Design the middle of three nested frames in a rotary test table, four a year. Origin: the crossing of the axes. The frame turns about z and carries the inner frame about x.

- **At z ±398:** drive flanges with a 150 mm pilot, 12 M10 on 360, and two 12 mm dowels at x ±180.
- **Along x, both ends:** a bearing carrier in a 180 mm bore, its flange on a seat at 422.5 with 8 M8 on 204; a motor in a 230 mm bore from there to 540; a cover plate on the face at 540, 8 M8 on 290, with 25 mm cable holes at z ±145.
- **Inside:** the inner frame reaches x ±270 and sweeps a 264 mm radius about x.
- **Cables:** up to 7 mm thick, from the z flanges to both x ends, hidden, and tied where a hand can reach.
- **In front, toward -y:** two M6 for tag discs, at x ±365 and z 228.

It carries 1.4 kN and a steady 1.4 kN m about z, taken at one flange. Low inertia matters, and so does stiffness. Both bores along x must be in line.

Cables inside and low inertia both call for a hollow frame, so it is a closed octagon, sand-cast in aluminium A356 round one ring-shaped core. Four 116 × 60 mm hand holes in the backs of the diagonals support that core, and later give access to the cables, with a cast 16 mm tie bar under each.

The frame is 244 mm deep with 17 mm walls. The 1.4 kN m reaches the x hubs as a couple and bends the frame with about 700 N m. Over a section modulus of some 450,000 mm³ at a hand hole, that is under 2 MPa. Stiffness and sound casting set the walls, not strength.

The end walls are 24 mm thick to hold threads. Inside, the flange bosses start at z ±280, 16 mm clear of the inner frame's sweep. The hubs are 350 mm across, with a sleeve round each motor and 25 mm cable ways beside it.

Without draft, the flat inner faces of the bosses and hubs would tear the mould. They slope 1.1° both ways from the middle plane, which takes up to 4 mm off the bosses' 16 mm inner walls at the rim and leaves the 16 mm clearance as it is.

After T6 treatment the ends are milled, and both x seats are bored in one holding, which puts them in line.

CAD program (FreeCAD, mm):

```python
"""Middle gimbal."""

import math
import FreeCAD as App
import Part
from FreeCAD import Vector

DRAFT = 1.1  # degrees, on all sand castings
SLOPE = math.tan(math.radians(DRAFT))
LEAD_IN = 1
DRILL_POINT = 0.3  # times the drill


def pos(x, y, z):
    return App.Placement(Vector(x, y, z), App.Rotation())


def rot(axis, angle):
    return App.Placement(Vector(0, 0, 0), App.Rotation(axis, angle))


X_AXIS, Y_AXIS, Z_AXIS = Vector(1, 0, 0), Vector(0, 1, 0), Vector(0, 0, 1)
TO_FRONT, TO_BACK = rot(X_AXIS, 90), rot(X_AXIS, -90)
X_ENDS = [rot(Y_AXIS, -90), rot(Y_AXIS, 90)]  # z outward along an axis that lies in x
Z_ENDS = [pos(0, 0, 0), rot(Y_AXIS, 180)]


def circle(count, diameter):
    """Spots on a bolt circle, the first half a step off the x axis."""
    turns = [math.radians((180 + 360 * k) / count) for k in range(count)]
    return [(diameter / 2 * math.cos(t), diameter / 2 * math.sin(t)) for t in turns]


def grid(xs, ys):
    return [(x, y) for x in xs for y in ys]


def both(value):
    return (-value, value)


def places(spots, z, frames):
    return [frame * pos(x, y, z) for frame in frames for x, y in spots]


def copies(shape, frames):
    return [shape.transformed(frame.toMatrix()) for frame in frames]


TIE_BAR = 16
TIE_BAR_Y = -22
MIDDLE_OUTSIDE, MIDDLE_INSIDE = (412, 390, 435, 32), (305, 285, 322, 40)
MIDDLE_DEPTH, MIDDLE_CORNER, MIDDLE_EDGE = 244, 30, 8
MIDDLE_WALL, MIDDLE_FRAME_WALL, MIDDLE_END_WALL = 14, 17, 24
HUB_D, HUB_FROM, HUB_RELIEF = 350, 292, 345
BOSS_D, BOSS_FROM, BOSS_TO = 416, 280, 398
DISH_PILOT = 150
DISH_SCREWS = (10, circle(12, 360))  # thread and spots
DISH_DOWELS = (12, grid(both(180), [0]))
MIDDLE_FRONT = pos(0, -MIDDLE_DEPTH / 2, 0) * TO_FRONT
TAG_SCREWS = (6, grid(both(365), [228]))
MIDDLE_HAND_HOLE = (116, 60)  # in the back of each diagonal
MIDDLE_ARMS = [pos(x * 280, 0, z * 266) * rot(Y_AXIS, x * z * 35) for x, z in grid(both(1), both(1))]
MIDDLE_HAND_HOLES_AT = [a * pos(0, MIDDLE_DEPTH / 2, 0) * TO_BACK for a in MIDDLE_ARMS]
MIDDLE_ARM_SCREWS = (5, grid(both(68), [0]))
ROLL_WAYS, ROLL_WAY_D = grid(both(145), [0]), 25  # in line with the arms; they pass an M17 plug
FLOAT = 2.5  # room each side of the outer rings, at the floating end of yaw and roll

# Stations are distances from the crossing of the three axes.
ROLL_STATOR_D = 230
ROLL_MOUTH = 540  # station of the housing's outer face
ROLL_PLATE_SCREWS = (8, circle(8, 290))
ROLL_CARTRIDGE_PILOT, ROLL_CARTRIDGE_SEAT = 180, 425
ROLL_SHIM = 2.5  # under the cartridge's flange
ROLL_FLOOR = ROLL_CARTRIDGE_SEAT - ROLL_SHIM
# thread, pitch, length, the thickness that they clamp, and their spots
ROLL_CARTRIDGE_SCREWS = (8, 1.25, 40, 20.5 + FLOAT, circle(8, 204))


def turned(corners):
    """A solid turned about z from a closed outline of (diameter, z) corners."""
    points = [Vector(d / 2, 0, z) for d, z in corners]
    return Part.Face(Part.makePolygon(points + points[:1])).revolve(Vector(0, 0, 0), Z_AXIS, 360)


def room(diameter, low, high, chamfer):
    return turned([(0, low), (diameter - 2 * chamfer, low), (diameter, low + chamfer),
                   (diameter, high - chamfer), (diameter - 2 * chamfer, high), (0, high)])


def drilling(diameter, depth):
    """A plain hole, sunk along -z."""
    return Part.makeCylinder(diameter / 2, depth, Vector(0, 0, -depth))


def blind_tapping(size, pitch, length, grip):
    """A blind tapped hole, sunk along -z."""
    depth = math.ceil(length - grip + 2 * pitch)
    drill = math.ceil((size - pitch) * 10 - 1e-6) / 10
    drilled = depth + 3 * pitch
    return turned([(0, 0), (size, 0), (size, -depth), (drill, -depth), (drill, -drilled),
                   (0, -drilled - DRILL_POINT * drill)])


def octagon(sizes, corner, grow=0, y=0):
    """The outline of an octagon with round corners, square to the y axis."""
    x, z, reach = (size + grow for size in sizes[:3])
    sin, cos = math.sin(math.radians(sizes[3])), math.cos(math.radians(sizes[3]))
    side, top = (reach - x * sin) / cos, (reach - z * cos) / sin
    points = [Vector(px, y, pz) for px, pz in (
        (x, side), (top, z), (-top, z), (-x, side), (-x, -side), (-top, -z), (top, -z), (x, -side))]
    arcs = []
    for k, here in enumerate(points):
        before = (points[k - 1] - here).normalize()
        after = (points[(k + 1) % len(points)] - here).normalize()
        half = before.getAngle(after) / 2
        inward = (before + after).normalize()
        setback = corner / math.tan(half)
        middle = here + inward * (corner / math.sin(half) - corner)
        arcs.append((here + before * setback, middle, here + after * setback))
    edges = []
    for k, arc in enumerate(arcs):
        edges.append(Part.Arc(*arc).toShape())
        edges.append(Part.LineSegment(arc[2], arcs[(k + 1) % len(arcs)][0]).toShape())
    return Part.Wire(edges)


def prism(sizes, corner, grow, half_depth):
    face = Part.Face(octagon(sizes, corner, grow, -half_depth))
    return face.extrude(Vector(0, 2 * half_depth, 0))


def end_edges(shape, half_depth):
    return [e for e in shape.Edges if abs(abs(e.CenterOfMass.y) - half_depth) < 0.001]


def gimbal_frame(outside, inside, depth, corner, edge):
    """A closed eight-sided frame, drafted both ways from its middle plane."""
    half, draft = depth / 2, depth / 2 * SLOPE
    outer = Part.makeLoft([octagon(outside, corner - draft, -draft, -half),
                           octagon(outside, corner),
                           octagon(outside, corner - draft, -draft, half)], True, True)
    inner = Part.makeLoft([octagon(inside, corner, draft, -half),
                           octagon(inside, corner - draft),
                           octagon(inside, corner, draft, half)], True, True)
    frame = outer.cut(inner)
    return frame.makeFillet(edge, end_edges(frame, half))


def frame_hollow(outside, inside, depth, corner, wall):
    half = depth / 2 - wall
    hollow = prism(outside, corner, -wall, half).cut(prism(inside, corner, wall, depth / 2))
    return hollow.makeFillet(wall / 2, end_edges(hollow, half))


def hand_hole(size, wall):
    box = Part.makeBox(size[0], size[1], wall + 4, Vector(-size[0] / 2, -size[1] / 2, -wall - 2))
    return box.makeFillet(20, [e for e in box.Edges if e.BoundBox.ZLength > 1])


def stepped_bore(start):
    """The seat of a bearing cartridge, and the stator's bore over it."""
    pilot, bore = ROLL_CARTRIDGE_PILOT, ROLL_STATOR_D
    return turned([(0, start), (pilot, start), (pilot, ROLL_FLOOR), (bore, ROLL_FLOOR), (bore, ROLL_MOUTH - LEAD_IN),
                   (bore + 2 * LEAD_IN, ROLL_MOUTH), (0, ROLL_MOUTH)])


def pilot_bore(diameter, start, face):
    return turned([(0, start), (diameter, start), (diameter, face - LEAD_IN), (diameter + 2 * LEAD_IN, face), (0, face)])


def middle_holes():
    rows = [
        (blind_tapping(*ROLL_CARTRIDGE_SCREWS[:4]), places(ROLL_CARTRIDGE_SCREWS[4], ROLL_FLOOR, X_ENDS)),
        (drilling(ROLL_PLATE_SCREWS[0], MIDDLE_END_WALL), places(ROLL_PLATE_SCREWS[1], ROLL_MOUTH, X_ENDS)),
        (drilling(ROLL_WAY_D, MIDDLE_END_WALL + 1), places(ROLL_WAYS, ROLL_MOUTH, X_ENDS)),
        (drilling(DISH_SCREWS[0], MIDDLE_END_WALL), places(DISH_SCREWS[1], BOSS_TO, Z_ENDS)),
        (drilling(DISH_DOWELS[0], MIDDLE_END_WALL), places(DISH_DOWELS[1], BOSS_TO, Z_ENDS)),
        (drilling(TAG_SCREWS[0], MIDDLE_FRAME_WALL), places(TAG_SCREWS[1], 0, [MIDDLE_FRONT])),
        (drilling(MIDDLE_ARM_SCREWS[0], MIDDLE_FRAME_WALL), places(MIDDLE_ARM_SCREWS[1], 0, MIDDLE_HAND_HOLES_AT))]
    return [hole for shape, frames in rows for hole in copies(shape, frames)]


def drafted_boss(diameter, length):
    """A round boss along z; its flat inner face is drafted both ways from the middle plane."""
    outline = [(0, 0), (diameter, diameter * SLOPE), (diameter, length), (-diameter, length), (-diameter, diameter * SLOPE), (0, 0)]
    face = Part.Face(Part.makePolygon([Vector(-diameter, y, z) for y, z in outline]))
    return Part.makeCylinder(diameter / 2, length).common(face.extrude(Vector(2 * diameter, 0, 0)))


def middle_skin():
    hub = drafted_boss(HUB_D, ROLL_MOUTH - HUB_FROM)
    boss = drafted_boss(BOSS_D, BOSS_TO - BOSS_FROM)
    frame = gimbal_frame(MIDDLE_OUTSIDE, MIDDLE_INSIDE, MIDDLE_DEPTH, MIDDLE_CORNER, MIDDLE_EDGE)
    hubs = copies(hub, places([(0, 0)], HUB_FROM, X_ENDS))
    bosses = copies(boss, places([(0, 0)], BOSS_FROM, Z_ENDS))
    return frame.multiFuse(hubs + bosses).removeSplitter()


def middle_hollow():
    """One room through arms, bosses and hubs, with a tie bar and a hand hole in each diagonal and a sleeve in each hub."""
    near, far, step = HUB_FROM + MIDDLE_WALL + 2, ROLL_MOUTH - MIDDLE_END_WALL, ROLL_CARTRIDGE_SEAT - 30
    low, high, relief = BOSS_FROM + MIDDLE_WALL + 2, BOSS_TO - MIDDLE_END_WALL, ROLL_CARTRIDGE_PILOT + 6
    sleeve = ROLL_STATOR_D + 2 * MIDDLE_WALL

    hollow = frame_hollow(MIDDLE_OUTSIDE, MIDDLE_INSIDE, MIDDLE_DEPTH, MIDDLE_CORNER, MIDDLE_FRAME_WALL)
    tie_bar = Part.makeCylinder(TIE_BAR / 2, 110, Vector(0, TIE_BAR_Y, -55))
    hollow = hollow.cut(copies(tie_bar, MIDDLE_ARMS))

    rooms = copies(hand_hole(MIDDLE_HAND_HOLE, MIDDLE_FRAME_WALL), MIDDLE_HAND_HOLES_AT)
    rooms += copies(room(BOSS_D - 2 * MIDDLE_WALL, low, high, 5), Z_ENDS)
    rooms += copies(pilot_bore(DISH_PILOT, high - 1, BOSS_TO), Z_ENDS)
    rooms += copies(room(HUB_D - 2 * MIDDLE_WALL, near, far, 4), X_ENDS)
    hollow = hollow.multiFuse(rooms).removeSplitter()

    sleeves = turned([(0, HUB_FROM), (relief + 2 * MIDDLE_WALL, HUB_FROM), (relief + 2 * MIDDLE_WALL, step - 20),
                      (sleeve, step), (sleeve, ROLL_MOUTH), (0, ROLL_MOUTH)])
    hollow = hollow.cut(copies(sleeves, X_ENDS))

    bores = copies(Part.makeCylinder(relief / 2, HUB_RELIEF - HUB_FROM + 6, Vector(0, 0, HUB_FROM - 6)), X_ENDS)
    bores += copies(stepped_bore(HUB_RELIEF), X_ENDS)
    return hollow.multiFuse(bores).removeSplitter()


def make_middle_gimbal():
    gimbal = middle_skin().cut(middle_hollow())
    return gimbal.cut(middle_holes()).removeSplitter()


result = make_middle_gimbal()
Part.show(result)
```
